- Top plate of the hanging tool on a lifting arm. It bolts up to a turning spindle and carries a round stub below.
- Datum: the swivel axis, and the mating face above.
- Spindle: six M10 threads on a 124 mm circle, at 30° and every 60° from there. Its 50 mm pilot stands 4 mm down past the mating face.
- Stub: a 50 mm pilot 9 mm long enters from below, above a 60 mm shoulder. Stub and plate are joined for good.
- Load: 1.75 kN hanging, and a 150 N sideways push 1.14 m below.
- The tool hangs on a long post, which must be set plumb at this joint.
- 60 a year; indoors.

The side push makes 170 N m. With the weight, the worst screw sees about 4 x 170 / (6 x 0.124) + 290 = 1.2 kN, little for an M10. What remains is centring, and setting the post plumb.

I cut a 150 mm disc from 15 mm S235 by laser. One 50.4 mm bore centres both neighbours: the spindle's pilot takes 4 mm from above and the stub's takes 9 mm from below, with 2 mm between them.

Six 11 mm holes on the 124 mm circle are drilled after the stub is welded in, so the pattern stays true. Inside them, on a 46 mm radius, are three M8 threads. Jacking screws there push against the face above and tilt the plate until the post hangs plumb. Three points always seat. At that radius their nuts still clear the 60 mm shoulder by about 8 mm.

The model, in CadQuery:

```python
"""Tool flange. z = 0 is its underside, which the stub's shoulder meets; the mating face is at z = 15."""

import cadquery as cq

CLEAR = {4: 4.5, 5: 5.5, 6: 6.6, 8: 9, 10: 11, 12: 13.5, 16: 17.5, 20: 24}
TOOL_FLANGE_D = 150
TOOL_FLANGE_T = 15
TOOL_BOLTS = 62
TOOL_JACKS = 46
TOOL_PILOT = 50

result = (
    cq.Workplane("XY")
    .circle(TOOL_FLANGE_D / 2)
    .circle((TOOL_PILOT + 0.4) / 2)
    .extrude(TOOL_FLANGE_T)
    .cut(
        cq.Workplane("XY")
        .polarArray(TOOL_BOLTS, 30, 360, 6)
        .circle(CLEAR[10] / 2)
        .extrude(TOOL_FLANGE_T)
    )
    .cut(
        cq.Workplane("XY")
        .polarArray(TOOL_JACKS, 0, 360, 3)
        .circle(8 / 2)
        .extrude(TOOL_FLANGE_T)
    )  # jacking screws plumb the post
)
```
